Two circuit boards must hang in the wing bay of a small aircraft, and the frame that holds them also ties two carbon tubes to the wing.

Datum: y aft, z up from the chord plane, x from the centre line. The bay's foam ceiling is at z = 5. Its half width is 22 at y = 32 and 25 from y = 44 to 118.

- Boards: upper faces at z = -9.5, holes at x = ±17.8 and y = 37.2, 67.8, 75.2 and 112.8.
- Tubes: 4 mm, x = ±7.5, z = -1.9 at y = 37.2, falling 3° aft, slid in from behind afterwards.
- GPS: 18 mm square at y = 54, hanging 3 mm below the ceiling.
- Light pipe: 5 mm, upright, at y = 37.

In the worst landing each tube may press down with 100 N near y = 113. Cooling air carries rain. 300 a year.

I make it an open frame, since the GPS hangs through it and cooling air should pass. The plate is 1 mm thick, 41.6 x 81.6 mm, with two windows that leave 6 mm rails to be glued to the ceiling. The rear rail is larger, 48 x 9 x 3 mm, for the tubes' pull. The GPS sits inside the front window, and a ring in the front rail lets the light pipe through.

Eight posts, 4.8 mm across and 14.5 mm long, reach down to the boards, with 1.8 mm pilots for tapping screws. Six eyes, three to a tube, are bored 4.2 mm in line with the 3° fall, so the tubes slide through and are glued. Printed bores can come out 0.2 mm small, which takes all the play, so a 4.2 mm drill must go through each before the tray is glued in.

An eye's side walls are 0.8 x 3 mm: 100 / (2 x 0.8 x 3) = 21 MPa, which PA12 bears for a short knock. A rear rail like the others, 1 mm thick and 6 mm wide, would put 200 N on 250 mm² of glue, or 0.8 MPa on average. That is near what light foam holds, and a 1 mm rail is too limp to share the pull evenly. Only some 14 mm of it would work at each eye: 200 / (2 x 14 x 6) = 1.2 MPa, and the foam might tear there. So the rear rail is 3 mm thick, 9 mm wide and 48 mm long, centred on the eyes, which still fits the bay: 200 / (9 x 48) = 0.5 MPa on average. The stretch that works grows with the thickness to the power 3/4, to 14 x 3^0.75 = 32 mm at each eye. Between the eyes the two stretches overlap, and the foam there sees up to 200 / (32 x 9) = 0.7 MPa. That leaves little in hand, so the joint still needs a test.

Posts, eyes and slanted bores in one piece suit powder printing.

The part in CadQuery (millimetres):

```python
"""Electronics tray. Glued to the bay's ceiling; the two boards hang on its posts, and the longerons run through its eyes."""

import math
import cadquery as cq

LAMP_Y = 37
LAMP_D = 5
PRINT_PLAY = 0.3
LONGERON_X = 7.5
LONGERON_Z = 0.5
LONGERON_FALL = 3
LONGERON_D = 4
LONGERON_L = 198
EYE_D = 5.8
BAY_TOP = 5
GLUE = 0.1  # bond line
NOSE_Y = -8
POST_D, PILOT_D, PILOT_L = 4.8, 1.8, 5  # posts for 2.2 mm tapping screws
BOARD_Z = -9.5
TRAY_T = 1
TRAY_RAIL = 6
REAR_RAIL = (48, 9, 3)  # stiff enough to spread the longerons' pull over the foam
POWER_Y, POWER, POWER_HOLES = 52.5, (42, 37), [(x, y) for x in (-17.8, 17.8) for y in (-15.3, 15.3)]
PILOT_Y = 94
PILOT_HOLES = [(x, y) for x in (-17.8, 17.8) for y in (-18.8, 18.8)]
SIDES = (1, -1)


def longeron_z(y):
    """Height of the longerons' axes at y."""
    return LONGERON_Z - (y - NOSE_Y) * math.tan(math.radians(LONGERON_FALL))


def rounded_plate(y, width, length, thickness):
    """A plate with rounded corners, hanging from the bay's ceiling."""
    return (
        cq.Workplane("XY", origin=(0, y, BAY_TOP))
        .rect(width, length)
        .extrude(-thickness)
        .edges("|Z")
        .fillet(3)
    )


holes = [(x, board_y + y) for board_y, at in ((POWER_Y, POWER_HOLES), (PILOT_Y, PILOT_HOLES)) for x, y in at]
front, back, half = min(y for _, y in holes), max(y for _, y in holes), max(x for x, _ in holes)
rails = (front, POWER_Y + POWER[1] / 2, back)

tray = rounded_plate((front + back) / 2, 2 * half + TRAY_RAIL, back - front + TRAY_RAIL, TRAY_T)
for start, stop in zip(rails, rails[1:]):
    tray = tray.cut(rounded_plate((start + stop) / 2, 2 * half - TRAY_RAIL, stop - start - TRAY_RAIL, TRAY_T))

lamp = cq.Workplane("XY", origin=(0, LAMP_Y, BAY_TOP))
tray = tray.union(lamp.circle(LAMP_D / 2 + 1.8).extrude(-TRAY_T))
tray = tray.cut(lamp.circle(LAMP_D / 2 + PRINT_PLAY).extrude(-TRAY_T))

tray = tray.union(rounded_plate(back, *REAR_RAIL))

for y in rails:
    low = longeron_z(y)
    eyes = (
        cq.Workplane("XZ", origin=(0, y, 0))
        .pushPoints([(side * LONGERON_X, low) for side in SIDES])
        .circle(EYE_D / 2)
        .extrude(TRAY_RAIL / 4, both=True)
    )
    webs = (
        cq.Workplane("XZ", origin=(0, y, 0))
        .pushPoints([(side * LONGERON_X, (low + BAY_TOP) / 2) for side in SIDES])
        .rect(EYE_D, BAY_TOP - low)
        .extrude(TRAY_RAIL / 4, both=True)
    )
    tray = tray.union(eyes.union(webs))

fall = math.radians(LONGERON_FALL)
for side in SIDES:  # drilled to size after printing
    axis = cq.Plane(
        origin=(side * LONGERON_X, NOSE_Y, LONGERON_Z),
        xDir=(1, 0, 0),
        normal=(0, math.cos(fall), -math.sin(fall)),
    )
    tray = tray.cut(cq.Workplane(axis).circle(LONGERON_D / 2 + GLUE).extrude(LONGERON_L))

posts = cq.Workplane("XY", origin=(0, 0, BOARD_Z)).pushPoints(holes)
tray = tray.union(posts.circle(POST_D / 2).extrude(BAY_TOP - BOARD_Z))
pilots = cq.Workplane("XY", origin=(0, 0, BOARD_Z)).pushPoints(holes)
tray = tray.cut(pilots.circle(PILOT_D / 2).extrude(PILOT_L + 1.2))

result = tray
```
